In a stage robot's turning tower, a standard servo drives a fixed gear below it, and this part holds the servo. Measure from the tower's axis, at the top of two level ledges that cover 34 to 56 mm to each side, where a wall rises from each. An M3 stud rises 12 mm from each ledge, 27.5 mm ahead and 42 mm out. M4 screw heads, 7.6 mm across, sit 43.1 mm ahead and 43.1 mm out. The servo's output points down, 33.5 mm ahead and 10.1 mm to one side, with its body centred between the ledges. Its 22 mm horn must end 9 mm below the ledges, which is 14 mm below the seat of its ears. The body is 40.4 x 20 mm, and the ear holes are 49.5 x 10 mm apart. The gear distance needs about 1 mm of adjustment each way, fore and aft. A stall gives 1.8 N m at a 15 mm pinion radius. Yearly need: one.

The heights settle the thickness: the ears must sit 14 − 9 = 5 mm above the ledges, so a flat 5 mm plate does it without spacers. It also gives the M3 ear screws 5 mm of thread. I choose 5052-H32, laser-cut, with the four threads drilled and tapped in a jig.

The window is 41 x 20.6 mm. A 22.6 mm circle across it lets the horn through from above, so the servo drops in complete.

The body of the plate is 30 mm wide. Its feet narrow to 18 mm and pass the M4 heads by 2.8 mm. Slots of 5.2 x 3.6 mm on the 3 mm studs give 1.1 mm each way for the backlash.

A stall puts 1.8/0.015 = 120 N on the teeth, about 14 mm below the plate's middle. Even if one side took the whole moment, the two 3.7 mm strips beside the horn's circle would see about 55 MPa.

The part in CadQuery (millimetres):

```python
"""Servo bridge. Spans the two ledges, and slides on their studs to set the gears' backlash at the tightest point of the turn.

The origin is level with the ledges' top, 33.5 mm ahead of the tower's axis; x looks ahead and z up."""

import math
import cadquery as cq

BOTH = (-1, 1)
CORNERS = [(1, 1), (1, -1), (-1, 1), (-1, -1)]
MODULE = 1
GEAR_TEETH = 40
PINION_TEETH = 30
GEAR_CENTRES = MODULE * (GEAR_TEETH + PINION_TEETH) / 2
SERVO_L = 40.4
SERVO_W = 20
SERVO_AXIS = 10.1
SERVO_MID = SERVO_AXIS - SERVO_L / 2
SERVO_HOLES = [(SERVO_MID + x * 49.5 / 2, y * 5) for x, y in CORNERS]
SERVO_WINDOW = (SERVO_L + 0.6, SERVO_W + 0.6)
HORN_D = 22
PINION_AT = (math.sqrt(GEAR_CENTRES**2 - SERVO_MID**2), -SERVO_MID)
BRIDGE = (30, 72)
BRIDGE_T = 5
BRIDGE_FEET = (18, 96)
BRIDGE_SLOT = (5.2, 3.6)
STUD_X, STUD_Y = 27.5, 42


def bridge_taps():
    return [(y, x - SERVO_MID) for x, y in SERVO_HOLES]


feet = (
    cq.Workplane("XY")
    .center((BRIDGE_FEET[0] - BRIDGE[0]) / 2, 0)
    .rect(*BRIDGE_FEET)
    .extrude(BRIDGE_T)
)

bridge = (
    cq.Workplane("XY")
    .rect(*BRIDGE)
    .extrude(BRIDGE_T)
    .union(feet)
    .edges("|Z")
    .fillet(3)
    .faces(">Z")
    .workplane(origin=(0, 0, 0))
    .rect(*SERVO_WINDOW[::-1])
    .cutThruAll()
    .pushPoints([(0, -SERVO_MID)])
    .circle(HORN_D / 2 + 0.3)  # the horn passes here
    .cutThruAll()
    .pushPoints([(STUD_X - PINION_AT[0], s * STUD_Y) for s in BOTH])
    .slot2D(*BRIDGE_SLOT)
    .cutThruAll()
    .pushPoints(bridge_taps())  # standard servo
    .hole(3)
)

result = bridge
```
